- Keeps seven contact pins from being pushed back when a charging plug is inserted.
- Datum: centre of the cup's floor; x rearward, y towards the cup's flat, z across, mm.
- Cup: 19.5 deep, Ø43.1 at its rim, narrowing 0.55° per side; flat at y = 14.5 at the rim.
- Pin collars lie on the floor, 2.5 thick: Ø8.5 at (0,0), (0,±16), (−13.9,±8); Ø5.5 at (11.2,±8).
- Barrels behind them, to x = 13.5: Ø4.5 and Ø3. Wires are already soldered on, so the part is threaded over them first.
- A rib of the plug's handle stands just behind x = 19.5, reaching in to Ø38.7.
- Resin is poured in afterwards, to x = 17, and must reach the collars.
- Load: 100 N rearward, possibly all on one pin; 400 V between pins.
- 2,000 a year.

The push has to travel from the collars to a rib 17 mm further back, round the outside of the wires. That gives a plate with a skirt.

The plate is 3 mm thick and lies directly on the collars. Its holes are 0.3 mm wider than the barrels, 4.8 and 3.3 mm, so each collar keeps a full ring of support. Under the smallest, 100 N gives 100/15.2 = 6.6 MPa, which glass-filled PA6 bears easily; the flame-retardant grade suits its place between live pins.

The skirt runs back to x = 19.5, level with the cup's rim. Its wall is 1.5 to 1.9 mm and meets the rib just outside its inner edge. It is left open on the flat side, beside the two small pins. Two 6 mm holes in the plate let the resin through to the collars.

The part is injection moulded, parted at the plate's front face, and its outside narrows towards the rear by 0.55° of draft.

CAD program (build123d, mm):

```python
"""Retainer. The origin is the middle of the plug's face, 32 ahead of the cup's floor, and x runs forward: the brief's x is -x - 32."""

from build123d import *

SIDES = (-1, 1)
NOSE_D = 50.7
NOSE_FLAT = 18.3
NOSE_DRAFT = 0.55
POWER = {"L1": (0, 16), "L2": (-13.9, 8), "L3": (-13.9, -8), "N": (0, -16), "PE": (0, 0)}
PILOTS = {"PP": (11.2, 8), "CP": (11.2, -8)}  # on the station-side plug PP lies beside L1, and CP beside N
SEAT = 32
COLLAR_L = 2.5
POWER_PIN, PILOT_PIN = (6, 8.5, 4.5, 2.3), (3, 5.5, 3, 1.2)  # pin, collar, barrel, wire bore
CARRIER_END = 51.5


def pin_hole(d, length):
    return Cylinder(d / 2, length, rotation=(0, 90, 0), mode=Mode.SUBTRACT)


def behind(depth):
    """The plane that lies so far behind the plug's face."""
    return Plane.YZ.offset(-depth)


def keyed(out, lean=0):
    """The nose's outline, grown by out; lean drafts the flat to both sides."""
    with BuildSketch() as outline:
        Circle(NOSE_D / 2 + out)
        for s in SIDES:
            split(bisect_by=Plane.YZ.rotated((0, 0, s * lean)).offset(NOSE_FLAT + out), keep=Keep.BOTTOM)
        fillet(vertices().filter_by(lambda v: abs(v.Y) > 1), 8 + out)
    return outline.sketch


front = SEAT + COLLAR_L
with BuildPart() as retainer:
    with BuildSketch(behind(front)):
        add(keyed(-4.1))
    extrude(amount=front - CARRIER_END, taper=NOSE_DRAFT)
    with BuildSketch(behind(CARRIER_END)):
        Circle(NOSE_D / 2 - 5.8)
    extrude(amount=CARRIER_END - front - 3, taper=1, mode=Mode.SUBTRACT)
    with BuildSketch(behind(CARRIER_END)):  # the skirt is open at the pilots
        with Locations((NOSE_FLAT, 0)):
            Rectangle(16, NOSE_D)
    extrude(amount=CARRIER_END - front - 3, taper=1, mode=Mode.SUBTRACT)
    for places, pin in ((POWER, POWER_PIN), (PILOTS, PILOT_PIN)):
        with Locations(*[(-front, y, z) for y, z in places.values()]):
            pin_hole(pin[2] + 0.3, 8)
    with Locations(*[(-front, s * 9.3) for s in SIDES]):  # the resin runs through to the collars
        pin_hole(6, 8)

result = retainer.part
```
